Side brushes of a robot vacuum sweep dirt from the wall toward its mouth. This hub joins bought nylon bristle tufts to the drive. Heights are above the floor.

- The drive ends in a vertical hexagon, from height 15 down to 7. It is 5.5 mm across flats at the top, and its faces taper by 0.6 degrees each, to 5.33 mm at the bottom. A round groove at height 10 has a 4.6 mm root and 45 degree flanks.
- Owners pull the brush off by hand to remove hair, and push it back without tools.
- Tufts are straight, 4.6 x 2.2 mm at the root. Their tips run on an 84 mm radius and, if free, would lie about 8 mm below the floor.
- 160 rpm, 0.04 N m running, 0.2 N m when jammed.
- The body's underside is at 9. Over the brush it has a recess, 42 mm in radius at the underside and 29 mm at its roof, which is at 16.5. Stay at least 3 mm off the floor.
- It strikes chair legs and skirting boards all day, on dry and damp floors.
- 200,000 a year.

Constant knocks call for a hub that gives, so it is TPU, moulded directly over the tufts' roots. That also saves clamps or glue.

Three arms, 7 mm wide, reach a radius of 28 mm. Each holds 9 mm of tuft with a little over 1 mm of TPU around it. The arms slope down at 4.2 in 16, and a straight tuft on that line would end about 8 mm below the floor at radius 84, so it presses as it sweeps.

The middle is a 30 mm dome between heights 4 and 15. Its rounded underside gives edges nothing square to catch, and it is hollow around a 10 mm core to keep walls even.

The core's hexagonal socket is 5.44 mm across flats at its mouth and tapers as the drive does, a light squeeze all the way down. At 0.2 N m the pressure on its faces is about 6 MPa, and the grade's hardness should be tested against that. A bead at height 10 stretches over the hexagon and drops into the groove. Its 45 degree flanks let it out again with a pull.

The part in build123d (millimetres):

```python
"""Brush hub."""

import functools
import math
from build123d import *

DRAFT, DEEP_DRAFT = 1, 0.6
BRUSH_R = 84
BRUSH_HUB_D = 30
BRUSH_HUB_Z = (4, 15)
BRUSH_TURN = {"right": 30, "left": 60}
BRUSH_ARMS = 3
TUFT_LINE, TUFT_ROOT, TUFT_STRANDS, TUFT_FAN, TUFT_T = [(12, 10.5), (28, 6.3)], 19, 5, 11, (2.2, 1.4)  # the middle line of its arm; its thickness there and at the tip
BRUSH_DRIVE_TURN = -45
BRUSH_HEX = 5.5
SNAP_Z = 10
SNAP_R = 2.3
CUT, KEEP = Mode.SUBTRACT, Mode.INTERSECT
HERE = [(0, 0)]
REAR_VIEW = Plane.XZ  # sketch (x, z), extruded toward the rear


def hexagon(flats):
    with BuildSketch() as sketch:
        RegularPolygon(flats / 2, 6, major_radius=False)
    return sketch.sketch


def outline(points, grow=0):
    """A closed outline through (x, y); (x, y, r) rounds that corner, and (through, to) is an arc."""
    edges, last = [], points[0][:2]
    for point in [*points[1:], points[0]]:
        arc = isinstance(point[0], tuple)
        end = point[1] if arc else point[:2]
        if math.dist(last, end) > 1e-6:
            edges.append(Edge.make_three_point_arc(last, point[0], end) if arc else Edge.make_line(last, end))
        last = end
    with BuildSketch() as sketch:
        add(Face(Wire(edges)))
        for x, y, r in (p for p in points if len(p) == 3):
            fillet(sketch.vertices().sort_by_distance((x, y))[0], r)
        if grow:
            offset(amount=grow, kind=Kind.INTERSECTION)
    return sketch.sketch


def pattern(solids, mode, at, twin):
    """The solids at each place, and with twin their mirror images on the left side too."""
    copies = [solid.moved(p if isinstance(p, Location) else Pos(*p)) for p in at for solid in solids]
    add(copies + [c.mirror(Plane.YZ) for c in copies if twin], mode=mode)


def prism(sketches, z0, z1, draft=DRAFT, mode=Mode.ADD, at=HERE, plane=Plane.XY, twin=False):
    """Extrudes sketches from z0 to z1, narrowing by the draft on the way."""
    way, solids = (0, 0, math.copysign(1, z1 - z0)), []
    for sketch in sketches if isinstance(sketches, list) else [sketches]:
        for solid in extrude(sketch, abs(z1 - z0), dir=way, mode=Mode.PRIVATE).solids():
            if draft:
                solid = solid.draft([f for f in solid.faces() if abs(f.normal_at().Z) < 0.5], Plane((0, 0, 0), z_dir=way), draft)
            solids.append(solid.moved(plane.location * Pos(0, 0, z0)))
    pattern(solids, mode, at, twin)


def turned(profile, mode=Mode.ADD, at=HERE, between=None, twin=False):
    """Revolves a profile of (r, z) about z: all round, or between two angles from the front."""
    first, last = between or (-90, 270)
    solid = revolve(Plane.XZ * outline(profile), Axis.Z, last - first, mode=Mode.PRIVATE).solid()
    pattern([solid.moved(Rot(0, 0, 90 - last))], mode, at, twin)


HEX_Z = (BRUSH_HUB_Z[1], BRUSH_HUB_Z[0] + 3)


def snap_ring(z, inset=0):
    """The section of the groove and of its bead; both flanks are ramps of 45 degrees."""
    r, flat, rise = SNAP_R + inset, 0.3 - inset, 1.2
    return [(r, z - flat), (r + rise, z - flat - rise), (r + rise, z + flat + rise), (r, z + flat)]


ARM_TURNS = [Rot(0, 0, 360 / BRUSH_ARMS * k) for k in range(BRUSH_ARMS)]


def along_tuft(r, bent=False):
    """Height of a tuft's middle line. Free, it runs straight on to 8 below the floor; the floor bends it up as a load at its tip does."""
    (r0, z0), (r1, z1) = TUFT_LINE
    free, tip = (z0 + (z1 - z0) * (at - r0) / (r1 - r0) for at in (r, BRUSH_R))
    share = max(r - r1, 0) / (BRUSH_R - r1)
    return free + bent * (TUFT_T[1] / 2 - tip) * share ** 2 * (3 - share) / 2


@functools.cache
def make_tuft(bent=True):
    start, spans = TUFT_LINE[1][0], 4 if bent else 1
    stations = [(TUFT_ROOT, TUFT_T[0] / 2), *((start + (BRUSH_R - start) * k / spans, (TUFT_T[0] + (TUFT_T[1] - TUFT_T[0]) * k / spans) / 2) for k in range(spans + 1))]
    split, wide = TUFT_LINE[1][0] + 8, 4.6
    strand, fan = wide / TUFT_STRANDS, []
    for k in range(TUFT_STRANDS):
        tip = (k / (TUFT_STRANDS - 1) - 0.5) * (TUFT_FAN - 1.4)
        reach = math.sqrt(BRUSH_R ** 2 - (abs(tip) + 0.7) ** 2)
        fan += [(split, k * strand - wide / 2), (reach, tip - 0.7), (reach, tip + 0.7)]
    with BuildPart() as tuft:
        prism(outline([(TUFT_ROOT, -wide / 2), *fan, (split, wide / 2), (TUFT_ROOT, wide / 2)]), -BRUSH_HUB_Z[1], BRUSH_HUB_Z[1], 0)
        side = [*((r, along_tuft(r, bent) + t) for r, t in stations), *((r, along_tuft(r, bent) - t) for r, t in stations[::-1])]
        prism(outline(side), -TUFT_FAN, TUFT_FAN, 0, KEEP, plane=REAR_VIEW)
    return tuft.part


(z0, z1), r, (root, end) = BRUSH_HUB_Z, BRUSH_HUB_D / 2, (TUFT_LINE[0][0], TUFT_LINE[1][0])
with BuildPart() as hub:
    turned([(0, z0 + 0.4), (5.2, z0 + 0.4), (5.4, z0), (6.6, z0), ((11.8, z0 + 2.4), (r - 0.1, z1 - 4)), (r, z1), (0, z1)])
    arm = [(root - 2, along_tuft(root - 2) + 2.3), (end, along_tuft(end) + 2.2), (end, along_tuft(end) - 2.2), (root - 2, along_tuft(root - 2) - 2.3)]
    prism(outline(arm), -3.5, 3.5, 0, at=ARM_TURNS, plane=REAR_VIEW)
    turned([(5, z1), (5.1, z0 + 3), ((10.3, z0 + 4.8), (r - 2.4, z1 - 3)), (r - 2.3, z1)], CUT)
    prism(Rot(0, 0, BRUSH_DRIVE_TURN - BRUSH_TURN["right"]) * hexagon(BRUSH_HEX - 0.06), z1, HEX_Z[1] - 0.5, DEEP_DRAFT, CUT)
    turned(snap_ring(SNAP_Z, 0.03))
    pattern([make_tuft().solid()], CUT, ARM_TURNS, False)

result = hub.part
```
